- A prop holds up the seat or arm shelf of a massage chair. Two of these plates, one on each side of its foot, carry the cross pin that drops into a notch on the frame, and keep the foot from slipping sideways.
- Datum: a point on the prop's axis, 6 mm above its lower end. The prop is 25 mm square.
- The pin, 8 mm thick, is centred 24 mm from the datum. Its direction is 37° below square to the prop on the seat, and 5° above square on the shelf. One part must serve both.
- The frame tube is 25 mm wide plus 0.07 mm of paint a side, and passes between the plates. The pin's centre rests 7.5 mm off its face.
- Up to 1,500 N on each pin.
- 8,000 a year.

Both angles can be served by a straight strip that is simply welded on at one or the other. It is 3 mm S235, 22 mm wide, stamped and then bent.

Prop and frame tube are equally wide, so flat plates would leave 25 mm for a painted tube of 25.14 mm and jam. From 7 mm past the datum the prong therefore leans out by 3°. The pair is 26.8 mm apart at the pin and 29 mm at the tips, which also guides the foot on.

The prong ends 46 mm from the datum, 22 mm past the pin, so it reaches well down the tube's side.

Each plate takes 750 N. On the 8 mm pin that is 31 MPa. Even if it all acted square to the strip, 14 mm out from the prop, bending would be 750 × 14 / 242 = 43 MPa. The pin hole is 8.3 mm and the corners are rounded to 3 mm.

The model, in CadQuery:

```python
"""Fork plate. It lies on the prop, and its prong is bent out to clear the frame's tube.

The origin is on the prop's side, 12.5 mm straight out from the datum; X runs along the strip toward the pin, and Z away from the prop.
"""

import math
import cadquery as cq

PLATE = 3
PIN_HOLE = 8.3
FORK_BACK, FORK_PIN, FORK_TIP, FORK_WIDE, FORK_ROUND = 8, 24, 46, 22, 3
FORK_BEND, FORK_SPLAY = 7, 3


def prong(radius, along=0, angle=FORK_SPLAY):
    """A place in the side view, from the middle of the bend's radius: out by the radius, then along the prong."""
    c, s = math.cos(math.radians(angle)), math.sin(math.radians(angle))
    return (FORK_BEND + along * c + radius * s, 2 * PLATE + along * s - radius * c)


leg = FORK_TIP - FORK_BEND
fork = (
    cq.Workplane("XZ")
    .moveTo(-FORK_BACK, 0)
    .lineTo(FORK_BEND, 0)
    .threePointArc(prong(2 * PLATE, angle=FORK_SPLAY / 2), prong(2 * PLATE))
    .lineTo(*prong(2 * PLATE, leg))
    .lineTo(*prong(PLATE, leg))
    .lineTo(*prong(PLATE))
    .threePointArc(prong(PLATE, angle=FORK_SPLAY / 2), (FORK_BEND, PLATE))
    .lineTo(-FORK_BACK, PLATE)
    .close()
    .extrude(FORK_WIDE / 2, both=True)
    .edges()
    .filter(lambda e: abs(e.Length() - PLATE) < 0.01)
    .fillet(FORK_ROUND)
)

splay = math.radians(FORK_SPLAY)
splayed = (FORK_PIN - FORK_BEND) * math.tan(splay)
pin_plane = cq.Plane(
    origin=(FORK_PIN, 0, splayed + PLATE / 2),
    xDir=(math.cos(splay), 0, math.sin(splay)),
    normal=(-math.sin(splay), 0, math.cos(splay)),
)
pin_hole = cq.Workplane(pin_plane).circle(PIN_HOLE / 2).extrude(2 * PLATE, both=True)

result = fork.cut(pin_hole)
```
